A camera head in the form of a drum, 200 mm across, 194 mm long and with 3 mm walls, hangs sideways on the neck of a robot arm, and this part joins drum and neck; twelve are needed a year. With the drum's axis as zero, the neck's flat end lies at 110 mm, is 38 mm across and has a 14 mm cable bore and four M4 threads on a 26 mm circle; M6 threads in a bracket inside the drum lie 50 mm to either side of the neck's axis, along the drum. The head weighs 4.6 kg and may see 5 g in any direction, and water must not get in along the cable.

A thin drum wall dents if it is held at one spot, so the part has to spread the load along it. I mill a 124 x 56 mm block of 6061 with a hollow of 100 mm radius, swept by a ball cutter. It is 12 mm thick in the middle and 16 at the long edges.

The neck sits in a recess 2 mm deep, which centres it. Four M4 screws go in from the drum's side, with their heads sunk below the hollow, so the drum covers them and they are tightened first. At 5 g the head pulls with 226 N at 110 mm, or 25 N m, and the worst screw takes about 450 N.

Two 6.6 mm holes at ±50 mm let M6 screws pass through saddle and drum wall into the bracket, clamping the wall between two solid pieces. A 14 mm bore continues the neck's. Plain faces all round it leave room for sealant.

CAD program (CadQuery, mm):

```python
"""Saddle. z = 0 is its flat face on the neck's side, 112 mm from the drum's axis; the neck's end lies at z = 2."""

import cadquery as cq

DRUM_D = 200
NECK_D = 38
NECK_BORE = 14
NECK_PCD = 26
SADDLE = (124, 56, 12)
SADDLE_SCREW = 50
CLEAR = {2.5: 2.9, 3: 3.4, 4: 4.5, 5: 5.5, 6: 6.6, 8: 9, 10: 11}
COUNTERBORE = {2.5: 5.2, 3: 6.2, 4: 7.6, 5: 9.5, 6: 11, 8: 14.5}

SADDLE_X = DRUM_D / 2 + SADDLE[2]

length, width, t = SADDLE
drum = (
    cq.Workplane("YZ", origin=(0, 0, SADDLE_X))
    .circle(DRUM_D / 2)
    .extrude(length, both=True)
)
bottom = cq.Workplane("XY")
top = cq.Workplane("XY", origin=(0, 0, t + 6))

saddle = (  # z toward the drum, x along it
    cq.Workplane("XY")
    .rect(length, width)
    .extrude(t + 6)
    .edges("|Z")
    .fillet(10)
    .cut(drum)
    .copyWorkplane(bottom)
    .circle((NECK_D + 0.2) / 2)
    .cutBlind(2)
    .copyWorkplane(bottom)
    .circle(NECK_BORE / 2)
    .cutThruAll()
    .copyWorkplane(top)
    .polarArray(NECK_PCD / 2, 0, 360, 4)
    .cboreHole(CLEAR[4], COUNTERBORE[4], 11)
    .copyWorkplane(top)
    .pushPoints([(SADDLE_SCREW, 0), (-SADDLE_SCREW, 0)])
    .hole(CLEAR[6])
)

result = saddle
```
